Two of these close the barrel of each three-way valve, one at each end, so 12,000 a year are needed, for farm chemicals at 8 bar and 50 °C in the sun. Measured from the joint with the barrel (126 mm square face, 113.6 mm bore), the pipe flange faces 38 mm outward, with a 76 mm bore, 114 mm outside, a 99 × 3 mm gasket recess and a 40° V-band that bears outside 94 mm; inward, a 107 × 3.5 mm O-ring seals the bore at 5 to 9.4 mm, and a floating seat (92 mm outside, 65 mm bore, 9.5 mm thick) has its back at 13 mm, sprung by a 68 × 5 mm O-ring. Four M10 bolts on a 98 mm square, bearing 10 mm out, hold 8.1 kN; they have 10.2 mm square necks, 6 mm long, at one end of the valve and nuts at the other, and the shop moulds nothing thicker than about 6.5 mm.

One moulding in UV-stabilised, 30% glass-filled polypropylene serves both ends, which saves a second tool. Each bolt hole therefore starts as an 11 mm square socket, 6.8 mm deep. It holds a bolt's neck at one end of the valve, and a washer covers it at the other.

The plate is 120 mm square with 28 mm corner bosses. It is cored 6 mm deep from the joint face, and ribs fan out from each boss to the spigot. The spigot is 108.2 mm in diameter, which squeezes the outer O-ring by about 0.8 mm, and a 113.2 mm shoulder backs that ring.

The seat's pocket has 0.1 mm of play all round. Twelve crush ribs, 0.3 mm tight on the diameter, keep the seat in during assembly yet let it move. Its O-ring lies in a groove 6.4 mm wide and 3.55 mm deep, squeezed 1.35 mm with the seat's 0.1 mm of float. Two rings of 24 pockets core the spigot, and the ribs between the inner ones back the seat. Creep at the neck and bosses must still be tested.

The part in FreeCAD (millimetres):

```python
"""End plate, drawn about the ball's centre: the joint with the barrel is at x = 58, and the pipe flange faces +x."""

import FreeCAD as App
import Part
from FreeCAD import Vector
from math import radians, sin, sqrt, tan

DRAFT = 0.6
SLOPE = tan(radians(DRAFT))
PLAY = 0.2
PORT_R, FLANGE_R, GASKET_R, GASKET_DEPTH = 38, 57, 49.5, 3
FLANGE_RIM, NECK_R, ROOT_FILLET = 5, 43.5, 5  # slim, so that no section passes 6.5 mm
MOUTH_R, MOUTH_ANGLE, MOUTH_BLEND = 43.5, 48, 3  # a flared mouth keeps the root's wall even
FLANGE_BACK = 20  # the flank of a 40 degree V-band
SIDE_FACE = 96
BORE_R = 32  # each port narrows to the ball's bore
BODY_END = 58
SQUARE = 126
BOLT_PITCH = 98
BOLT_CIRCLE_R, CORNER_R = BOLT_PITCH / sqrt(2), (SQUARE - BOLT_PITCH) / 2
CHAMBER_R = 56.8
LEAD_IN = 4
SHOULDER = BODY_END - LEAD_IN - 1  # backs the O-ring beyond the lead-in
FACE_RIM = 2
FACE_POCKET = 6
FACE_RIB = 3
PLATE, PLATE_CROWN, BOSS_FACE = 120, 69, 68
LIP, LIP_THICK, LIP_BLEND = 123, 1.5, 15
NECK_STEP_R, NECK_STEP, NECK_FILLET = 52, 0.6, 3
BOLT_SOCKET, SOCKET_DEPTH, BOSS_HOLE_R = 11, 6.8, 5.3
SPIGOT_END, SPIGOT_NOSE, SEAT_WALL_R = 36.5, 46, 49.5
SPIGOT_R, SHOULDER_R = CHAMBER_R - 2.7, CHAMBER_R - PLAY
SPIGOT_RIBS, SPIGOT_RIB, BOSS_WALL_R, BOSS_FAN = 24, 2.5, 10.5, 30
SPIGOT_POCKETS = [(42.2, 45.6, 66.8), (SEAT_WALL_R, 52.2, 65.8)]  # inner and outer radius, floor
CRUSH_RIBS, CRUSH_R, CRUSH, POCKET_PLAY = 12, 1, 0.15, 0.1
SEAT_R = 46
SEAT_BACK = 45
SEAT_GROOVE_R, SEAT_GROOVE, SEAT_GROOVE_DEPTH, SEAT_FLOAT = 34.2, 6.4, 3.55, 0.1
POCKET_FLOOR = SEAT_BACK + SEAT_FLOAT
GROOVE_FLOOR = POCKET_FLOOR + SEAT_GROOVE_DEPTH
BOLT_HEAD_R = 12


def rounded(corners, rounds=()):
    """A closed outline through the corners; rounds: (index, radius)."""
    radii = dict(rounds)
    count = len(corners)
    spans = []
    for i, corner in enumerate(corners):
        if i not in radii:
            spans.append([corner])
            continue
        radius = radii[i]
        back = (corners[i - 1] - corner).normalize()
        on = (corners[(i + 1) % count] - corner).normalize()
        half = back.getAngle(on) / 2
        reach = radius / tan(half)
        middle = corner + (back + on).normalize() * (radius / sin(half) - radius)
        spans.append([corner + back * reach, middle, corner + on * reach])
    edges = []
    for i, span in enumerate(spans):
        if len(span) == 3:
            edges.append(Part.Arc(*span).toShape())
        edges.append(Part.makeLine(span[-1], spans[(i + 1) % count][0]))
    return Part.Wire(edges)


def turned(points, rounds=()):
    """Revolves (radius, place along the X axis) points; rounds: (index, radius)."""
    profile = rounded([Vector(a, 0, r) for r, a in points], rounds)
    return Part.Face(profile).revolve(Vector(0, 0, 0), Vector(1, 0, 0), 360)


def drafted(outline, place, height, toward=1):
    """Stands a flat outline at a place on the X axis, narrowing along the axis (1) or back (-1).

    outline gives the wire for an inset.
    """
    root = outline(0).translated(Vector(place, 0, 0))
    tip = outline(SLOPE * height).translated(Vector(place + toward * height, 0, 0))
    return Part.makeLoft([root, tip], True, True)


def drafted_disc(radius, place, height, toward=1):
    return Part.makeCone(radius, radius - SLOPE * height, height,
                         Vector(place, 0, 0), Vector(toward, 0, 0))


def drafted_bar(start, end, width, place, height, toward=1):
    """A bar along the Y axis from start to end, with drafted flanks."""
    root, tip = width / 2, width / 2 - SLOPE * height
    top = place + toward * height
    section = Part.makePolygon([
        Vector(place, start, -root), Vector(place, start, root),
        Vector(top, start, tip), Vector(top, start, -tip), Vector(place, start, -root)])
    return Part.Face(section).extrude(Vector(0, end - start, 0))


def about_x(part, angle):
    return part.rotated(Vector(0, 0, 0), Vector(1, 0, 0), angle)


def flange_outline(face):
    """The outside of a clamp flange, from the neck to the face."""
    root = FLANGE_RIM + (FLANGE_R - NECK_R) * tan(radians(FLANGE_BACK))
    return [(NECK_R, face - root), (FLANGE_R, face - FLANGE_RIM), (FLANGE_R - 0.1, face)]


def port_outline(face):
    """The gasket recess and the mouth, from the face to the bore."""
    floor = face - GASKET_DEPTH
    return [(GASKET_R + PLAY, face), (GASKET_R, floor), (MOUTH_R, floor),
            (PORT_R, floor - (MOUTH_R - PORT_R) * tan(radians(MOUTH_ANGLE)))]


def bolt_places():
    half = BOLT_PITCH / 2
    return [(y, z) for y in (-half, half) for z in (-half, half)]


def rounded_square(size, radius, inset=0):
    half = size / 2 - inset
    corners = [Vector(0, -half, -half), Vector(0, half, -half),
               Vector(0, half, half), Vector(0, -half, half)]
    return rounded(corners, [(i, radius - inset) for i in range(4)])


def bossed_square(size, boss_r, blend, inset=0):
    """A square with the corner bosses standing out of it."""
    side, boss_r, blend = size / 2 - inset, boss_r - inset, blend + inset
    bolt = Vector(0, BOLT_PITCH / 2, BOLT_PITCH / 2)
    reach = boss_r + blend
    y = bolt.y - sqrt(reach ** 2 - (side + blend - bolt.z) ** 2)
    centre = Vector(0, y, side + blend)
    start = Vector(0, y, side)
    end = bolt + (centre - bolt) * (boss_r / reach)
    middle = centre + (start + end - centre * 2).normalize() * blend
    crown = bolt + Vector(0, 1, 1).normalize() * boss_r

    def across(point):
        return Vector(0, point.z, point.y)

    quarter = [
        Part.makeLine(Vector(0, -y, side), start),
        Part.Arc(start, middle, end).toShape(),
        Part.Arc(end, crown, across(end)).toShape(),
        Part.Arc(across(end), across(middle), across(start)).toShape(),
    ]
    return Part.Wire([about_x(edge, -90 * i) for i in range(4) for edge in quarter])


def ribbed_ring(inner, outer, count, rib, place, height):
    """The pockets between radial ribs."""
    floor, growth = place + height, SLOPE * height
    cores = [drafted_disc(inner + growth, floor, height, -1)]
    bar = drafted_bar(-outer - 1, outer + 1, rib + 2 * growth, floor, height, -1)
    for i in range(count // 2):  # each bar makes two opposite ribs
        cores.append(about_x(bar, i * 360 / count))
    ring = drafted_disc(outer, place, height).cut(cores)
    return about_x(ring, 180 / count)


def joint_pockets(face, square, ring_r, wall):
    """Core a joint face out to a rim, a ring, eight ribs and the walls round the bolts."""
    floor = face + FACE_POCKET
    outline = drafted(
        lambda inset: bossed_square(square - 2 * FACE_RIM, CORNER_R - FACE_RIM, 2, inset),
        face, FACE_POCKET)
    ring = drafted_disc(ring_r, floor, FACE_POCKET + 1, -1)
    rib = drafted_bar(-SQUARE, SQUARE, FACE_RIB, floor, FACE_POCKET + 1, -1)
    pockets = outline.cut(ring)
    for angle in range(0, 180, 45):
        pockets = pockets.cut(about_x(rib, angle))
    for angle in range(45, 360, 90):
        pockets = pockets.cut(about_x(wall, angle))
    pockets = pockets.removeSplitter()
    # round corners where the bolts' load enters the ring
    corners = [e for e in pockets.Edges
               if e.BoundBox.XLength > FACE_POCKET / 2
               and abs(abs(e.CenterOfMass.y) - abs(e.CenterOfMass.z)) < CORNER_R]
    return pockets.makeFillet(0.6, corners)


groove_out, pocket_r = SEAT_GROOVE_R + SEAT_GROOVE, SEAT_R + POCKET_PLAY

# the plate's face is a shallow cone, for draft, with a low step round the neck
plate = drafted(lambda inset: rounded_square(PLATE, CORNER_R, inset),
                BODY_END, SIDE_FACE - BODY_END + 1).common(
    turned([(0, BODY_END), (SQUARE * 0.7, BODY_END), (SQUARE * 0.7, BOSS_FACE - 1),
            (NECK_STEP_R + NECK_STEP, PLATE_CROWN - NECK_STEP), (NECK_STEP_R, PLATE_CROWN),
            (NECK_R, PLATE_CROWN + 0.5), *flange_outline(SIDE_FACE), (0, SIDE_FACE)],
           [(5, NECK_FILLET), (6, ROOT_FILLET), (8, 0.6)]))
lip = Part.Face(bossed_square(LIP, CORNER_R - 0.05, LIP_BLEND)).extrude(Vector(LIP_THICK, 0, 0))
plate = plate.fuse(lip.translated(Vector(BODY_END, 0, 0))).removeSplitter()

# corner bosses with flat seats; square sockets hold the necks of DIN 603 bolts, and end short of the joint face
boss = turned([(0, BODY_END), (CORNER_R, BODY_END), (CORNER_R - 0.1, BOSS_FACE), (0, BOSS_FACE)],
              [(2, 1.5)])
head = Part.makeCylinder(BOLT_HEAD_R + 0.5, 2, Vector(BOSS_FACE, 0, 0), Vector(1, 0, 0))
socket = drafted(lambda inset: rounded_square(BOLT_SOCKET, 1, inset), BOSS_FACE, SOCKET_DEPTH, -1)
# the hole is BOSS_HOLE_R at the socket's floor, and its core pin runs on into the socket
hole_r = BOSS_HOLE_R + SLOPE * (BOSS_FACE - SOCKET_DEPTH - BODY_END)
hole = drafted_disc(hole_r, BODY_END, BOSS_FACE - BODY_END)
for y, z in bolt_places():
    place = Vector(0, y, z)
    plate = plate.fuse(boss.translated(place)).removeSplitter()
    for tool in (head, socket, hole):
        plate = plate.cut(tool.translated(place))

# cored from the joint face; ribs fan out from each boss to the spigot
wall = drafted_disc(BOSS_WALL_R, BODY_END + FACE_POCKET, FACE_POCKET + 1, -1)
fan_rib = drafted_bar(-2 * CORNER_R, 0, SPIGOT_RIB, BODY_END + FACE_POCKET, FACE_POCKET + 1, -1)
for angle in (-BOSS_FAN, BOSS_FAN):
    wall = wall.fuse(about_x(fan_rib, angle))
wall = wall.translated(Vector(0, BOLT_CIRCLE_R, 0))
plate = plate.cut(joint_pockets(BODY_END, PLATE, SHOULDER_R + 0.15, wall))

# spigot with the O-ring's shoulder, and the wall round the seat
plate = plate.fuse(turned([
    (0, BODY_END), (SHOULDER_R + 0.05, BODY_END), (SHOULDER_R, SHOULDER), (SPIGOT_R, SHOULDER),
    (SPIGOT_R - 0.06, SPIGOT_NOSE + 1.5), (SPIGOT_R - 0.6, SPIGOT_NOSE), (SEAT_WALL_R - 0.1, SPIGOT_NOSE),
    (SEAT_WALL_R - 0.3, SPIGOT_END), (0, SPIGOT_END)])).removeSplitter()

# bore, groove for the seat's O-ring, and the pocket that confines the seat
plate = plate.cut(turned([
    (0, SIDE_FACE), *port_outline(SIDE_FACE), (PORT_R - 0.35, GROOVE_FLOOR + 4.5),
    (BORE_R + 0.1, GROOVE_FLOOR + 2), (BORE_R, POCKET_FLOOR),
    (SEAT_GROOVE_R, POCKET_FLOOR), (SEAT_GROOVE_R + 0.05, GROOVE_FLOOR), (groove_out, GROOVE_FLOOR),
    (groove_out + 0.05, POCKET_FLOOR), (pocket_r, POCKET_FLOOR), (pocket_r + 0.1, SPIGOT_END),
    (0, SPIGOT_END)], [(3, MOUTH_BLEND)]))

# two rings of pockets core the spigot; the ribs between them back the seat
for inner, outer, floor in SPIGOT_POCKETS:
    plate = plate.cut(ribbed_ring(inner, outer, SPIGOT_RIBS, SPIGOT_RIB,
                                  POCKET_FLOOR, floor - POCKET_FLOOR))

# crush ribs keep the seat in, and let its O-ring push it onto the ball
rib = turned([(0, SPIGOT_END + 2), (CRUSH_R / 2, SPIGOT_END + 2), (CRUSH_R, SPIGOT_END + 4),
              (CRUSH_R, POCKET_FLOOR), (0, POCKET_FLOOR)]).translated(
                  Vector(0, 0, SEAT_R - CRUSH + CRUSH_R))
for i in range(CRUSH_RIBS):
    plate = plate.fuse(about_x(rib, 180 / SPIGOT_RIBS + i * 360 / CRUSH_RIBS))

result = plate.removeSplitter()
Part.show(result)
```
